One bolt holds a gripper's drive plate on the end of its hydraulic rod. The datum is its seat in the plate, an 18.5 mm counterbore. The hole below is 12.5 mm, with a 0.5 mm chamfer at its mouth, and runs through 13.5 mm of plate. It carries on into the rod at the same size for 31 mm. There an M12 × 1.25 thread begins, which ends 49 mm inside the rod; the drill went 53 mm deep.

The plate pulls with up to 18.5 kN, sometimes 16 mm off the axis, so it tries to tilt and slide. The joint needs 60 kN of preload. A socket reaches the bolt from the front, between the open jaws. It sits in sea water. We need 30 a year.

A preload of 60 kN over the thread's 92 mm² is 650 MPa, before any bending. The bolt is therefore turned from 17-4PH bar, bought aged to a yield of about 1,000 MPa, and no heat treatment follows.

It is 60 mm long under the collar. The last 17.5 mm are threaded, of which about 15 mm engage. The long plain length between head and thread bends gently when the plate tilts.

The first 17.5 mm of shank are 12.42 mm thick. They fit the plate's hole and reach 4 mm into the rod, so this part takes the side load and not the thread. A 17.5 mm collar, solid with the head, spreads the preload inside the counterbore. The hole's chamfer makes room for the 0.6 mm fillet under it. A milled 13 mm hexagon takes the socket for 145 N m.

The model, in OpenSCAD:

```openscad
// Centre bolt. Origin under the collar; the shank points to -Z.

$fn = 96;

EDGE = 0.5;
RUN = 0.04;  // gap on each side of the shank in its hole
PLATE_HOLE = 12.5;
HEX_AF = 13;
HEX_D = 15;
HEX_H = 6;
HEX_CHAMFER_D = 12.6;
COLLAR_D = 17.5;
COLLAR_H = 4;
CENTRE_D = 12;
CENTRE_L = 60;
CENTRE_POINT = 1;
CENTRE_FILLET = 0.6;
SHANK_D = PLATE_HOLE - 2 * RUN;  // fits plate and rod, and takes the side load
SHANK_L = 17.5;
eps = 0.01;

neck = HEX_CHAMFER_D / 2;
top = COLLAR_H + HEX_H;
slope = tan(30);

module profile() {
    polygon(concat(
        [
            [0, -CENTRE_L],
            [CENTRE_D / 2 - CENTRE_POINT, -CENTRE_L],
            [CENTRE_D / 2, CENTRE_POINT - CENTRE_L],
            [CENTRE_D / 2, -SHANK_L - EDGE],
            [SHANK_D / 2, -SHANK_L]
        ],
        // fillet between shank and collar
        [for (a = [180:-7.5:90])
            [SHANK_D / 2 + CENTRE_FILLET * (1 + cos(a)), CENTRE_FILLET * (sin(a) - 1)]],
        [
            [COLLAR_D / 2, 0],
            [COLLAR_D / 2, COLLAR_H - EDGE],
            [COLLAR_D / 2 - EDGE, COLLAR_H],
            [HEX_D / 2, COLLAR_H],
            [HEX_D / 2, top - (HEX_D / 2 - neck) * slope],
            [neck, top],
            [0, top]
        ]
    ));
}

module hex_cutter() {
    translate([0, 0, COLLAR_H])
        linear_extrude(HEX_H + eps)
            difference() {
                circle(HEX_D);
                circle(HEX_AF / 2 / cos(30), $fn = 6);
            }
}

difference() {
    rotate_extrude() profile();
    hex_cutter();
}
```
